- Job: the sloping top of a bench rack; carries 15 plastic sockets that hold machine tools.
- Datum: top front edge, midway along. Distances run up the slope, which is 7.5 degrees.
- End panels: 2.5 mm S235 sheet, inner faces 357.5 mm either side of the datum. They carry this part and are 410 mm deep, measured level, with upper corners rounded to 5 mm.
- Sockets: at 50, 195 and 340 mm up the slope; 0, 150 and 300 mm to each side. Each has a 51.5 mm collar, 3 mm long, under a 75 mm flange.
- Socket rivets: 3.2 mm, two per socket, opposite each other on a 62 mm circle, one up-slope to the right and one down-slope to the left, at 45 degrees to the slope. Grip 5 to 7 mm, of which 2.5 mm is socket.
- Load: 490 N spread over the sockets. The front row may sag less than 12.7 mm, or tools touch the bench.
- Coolant and oil. 1,000 a year.

The sag limit decides the shape. A flat 2.5 mm sheet over 715 mm would sag about 20 mm under 490 N, so I fold a 20 mm lip down along the front and rear edges. Each lip with a 100 mm strip of deck has I of about 5,000 mm⁴ and sags about 1 mm at half the load; the front row will sag somewhat more, to be tested.

S235 sheet welds to the panels. With the socket's 2.5 mm, a 2.5 mm sheet just reaches the rivets' minimum grip. The blank is laser cut, since 1,000 a year won't pay for a die, then folded on a press brake. The outer bend radius is 5 mm, so the folds run flush with the panels' corners.

Powder coat keeps the coolant off. It takes about 0.16 mm from each hole, so I cut 52 mm for the collars and 3.5 mm for the rivets.

The model, in CadQuery:

```python
"""Deck. The origin is at bench level, 100 mm below the datum; x runs level to the rear, z up."""

from math import cos, radians, sin, tan
import cadquery as cq

LENGTH = 720
DEPTH = 410
FRONT_H = 100
SLOPE = 7.5
SHEET = 2.5
BEND_R = 2.5
LIP = 20  # the rear lip is like the front one
ROWS, ROW_PITCH, FIRST_ROW = 3, 145, 50
COLUMNS, COLUMN_PITCH = 5, 150
DECK_HOLE = 52
RIVET_CIRCLE, RIVET_ANGLE = 62, -45
DECK_RIVET_HOLE = 3.5
OUTER_R = BEND_R + SHEET
REAR_H = FRONT_H + DEPTH * tan(radians(SLOPE))
DECK = cq.Plane(origin=(0, 0, FRONT_H), xDir=(cos(radians(SLOPE)), 0, sin(radians(SLOPE))),
                normal=(-sin(radians(SLOPE)), 0, cos(radians(SLOPE))))
SPAN = LENGTH - 2 * SHEET
SOCKETS = [(FIRST_ROW + row * ROW_PITCH, (column - (COLUMNS - 1) / 2) * COLUMN_PITCH)
           for row in range(ROWS) for column in range(COLUMNS)]
RIVET_SPOTS = [(RIVET_CIRCLE / 2 * cos(radians(angle)), RIVET_CIRCLE / 2 * sin(radians(angle)))
               for angle in (RIVET_ANGLE, RIVET_ANGLE + 180)]
RIVETS = [(x + dx, y + dy) for x, y in SOCKETS for dx, dy in RIVET_SPOTS]

# Inner corners of the bends
DROP = SHEET / cos(radians(SLOPE))
INNER_FRONT = (SHEET, FRONT_H + SHEET * tan(radians(SLOPE)) - DROP)
INNER_REAR = (DEPTH - SHEET, REAR_H - SHEET * tan(radians(SLOPE)) - DROP)


def bends(front, rear):
    """Selector of the two bend edges through these (x, z) corners."""
    return (cq.selectors.NearestToPointSelector((front[0], 0, front[1]))
            + cq.selectors.NearestToPointSelector((rear[0], 0, rear[1])))


deck = (
    cq.Workplane("XZ", origin=(0, SPAN / 2, 0))
    .polyline([
        (0, FRONT_H - LIP), (0, FRONT_H), (DEPTH, REAR_H), (DEPTH, REAR_H - LIP),
        (DEPTH - SHEET, REAR_H - LIP), INNER_REAR, INNER_FRONT, (SHEET, FRONT_H - LIP),
    ])
    .close()
    .extrude(SPAN)
    .edges("|Y").edges(bends(INNER_FRONT, INNER_REAR)).fillet(BEND_R)
    .edges("|Y").edges(bends((0, FRONT_H), (DEPTH, REAR_H))).fillet(OUTER_R)
)

# Socket openings and rivet holes
holes = (
    cq.Workplane(DECK)
    .pushPoints(SOCKETS).circle(DECK_HOLE / 2)
    .pushPoints(RIVETS).circle(DECK_RIVET_HOLE / 2)
    .extrude(-SHEET)
)

result = deck.cut(holes)
```
